Four needles wind four stators at once, and one bar has to carry them all and set their spacing. It is bolted to the front of a head that moves up and down at up to 2.2 m/s, so it must be light.

Take the middle of the bar's lower edge as datum. The needle arms stand at 117.5 and 352.5 mm to either side, true within 0.05 mm, because each nozzle passes a slot with only 0.6 mm to spare per side. An arm has a foot 46 mm wide with an upright tongue, 11.94 mm wide and 2.5 mm proud. Its M5 screws lie 16 mm to either side of the tongue's middle, at heights of 17 and 57 mm.

The head plate reaches 158 mm to either side. It has M6 threads at ±12 and ±75 mm, at the same two heights, and 6 mm dowels at ±84 mm, height 37 mm.

Each wire can pull its needle, 25 mm left of the tongue, forward with 55 N. One per machine, 30 machines a year.

Spacing comes first. The bar has four upright grooves, 12 mm wide, for the arms' tongues, and all are milled in one setting, so no re-clamping error enters the pitch. They are 3 mm deep, which leaves 0.5 mm under the tongue and lets the arm seat on the bar's face.

The bar is 780 x 74 x 16 mm in aluminium 6061-T6. Its 802 cm³ weigh 2.2 kg; in steel it would be 6.3 kg, and the drive would have to reverse that at every stroke. Two pockets, 9 mm deep, between the inner and outer arms save 0.26 kg.

The left outer needle stands 219.5 mm beyond the head plate. At the plate's edge the pocketed section has a modulus of about 2040 mm³, so the wire's pull bends it with 55 x 219.5 / 2040 = 6 MPa.

Eight M6 screws with sunk heads hold the bar, and two dowels bring it back to the same place after removal. The arms' M5 threads go right through.

CAD program (FreeCAD, mm):

```python
"""Needle bar, laid on its back: x runs along it from its middle, y is the height above its lower edge, and z = 0 is the front face, where the arms seat."""

import FreeCAD as App
import Part
from FreeCAD import Vector

DOWN = Vector(0, 0, -1)


def pair(half, middle=0):
    return (middle - half, middle + half)


def row(count, pitch, middle=0):
    return [middle + (k - (count - 1) / 2) * pitch for k in range(count)]


def grid(xs, ys, z):
    return [Vector(x, y, z) for x in xs for y in ys]


def moved(points, x=0, y=0, z=0):
    return [p + Vector(x, y, z) for p in points]


CLEARANCE = {3: 3.4, 4: 4.5, 5: 5.5, 6: 6.6, 8: 9, 10: 11, 12: 13.5}
COUNTERBORE = {3: 6.5, 4: 8, 5: 10, 6: 11, 8: 15, 10: 18, 12: 20}
STATION_PITCH = 235
STATION_XS = row(4, STATION_PITCH)
DOWEL = (6, 24)
BAR_L, BAR_H, BAR_T, BAR_POCKET_T, BAR_GROOVE_T = 780, 74, 16, 9, 3
BAR_SCREW_XS, BAR_SCREW_ZS = (-75, -12, 12, 75), (17, 57)
ARM_SCREW_XS = pair(16)
BAR_DOWELS = grid(pair(84), [BAR_H / 2], 0)
ARM_TONGUE = (12, 2.5)


def block(xs, ys, zs, radius=0):
    """A box between the given limits, its upright edges rounded where radius is given."""
    box = Part.makeBox(xs[1] - xs[0], ys[1] - ys[0], zs[1] - zs[0], Vector(xs[0], ys[0], zs[0]))
    if radius:
        middle = (zs[0] + zs[1]) / 2
        upright = [e for e in box.Edges if abs(e.CenterOfMass.z - middle) < 1e-6]
        box = box.makeFillet(radius, upright)
    return box


def drill(shape, diameter, points, way, depth):
    return shape.cut([Part.makeCylinder(diameter / 2, depth, p, way) for p in points])


def clear(shape, size, points, way, depth, sunk=0):
    """Clearance holes for a screw size, counterbored where sunk is given."""
    shape = drill(shape, CLEARANCE[size], points, way, depth)
    if sunk:
        shape = drill(shape, COUNTERBORE[size], points, way, sunk)
    return shape


piece = block(pair(BAR_L / 2), (0, BAR_H), (-BAR_T, 0), 3)
for x in pair(STATION_PITCH):
    piece = piece.cut(block(pair(85, x), pair(16, BAR_H / 2), (-BAR_POCKET_T, 0), 8))
for x in STATION_XS:
    piece = piece.cut(block(pair(ARM_TONGUE[0] / 2, x), (0, BAR_H), (-BAR_GROOVE_T, 0)))
piece = clear(piece, 6, grid(BAR_SCREW_XS, BAR_SCREW_ZS, 0), DOWN, BAR_T, 7)
piece = drill(piece, DOWEL[0], BAR_DOWELS, DOWN, BAR_T)
arm_screws = [p for x in STATION_XS for p in moved(grid(ARM_SCREW_XS, BAR_SCREW_ZS, 0), x)]
piece = drill(piece, 5, arm_screws, DOWN, BAR_T)

result = piece.removeSplitter()
Part.show(result)
```
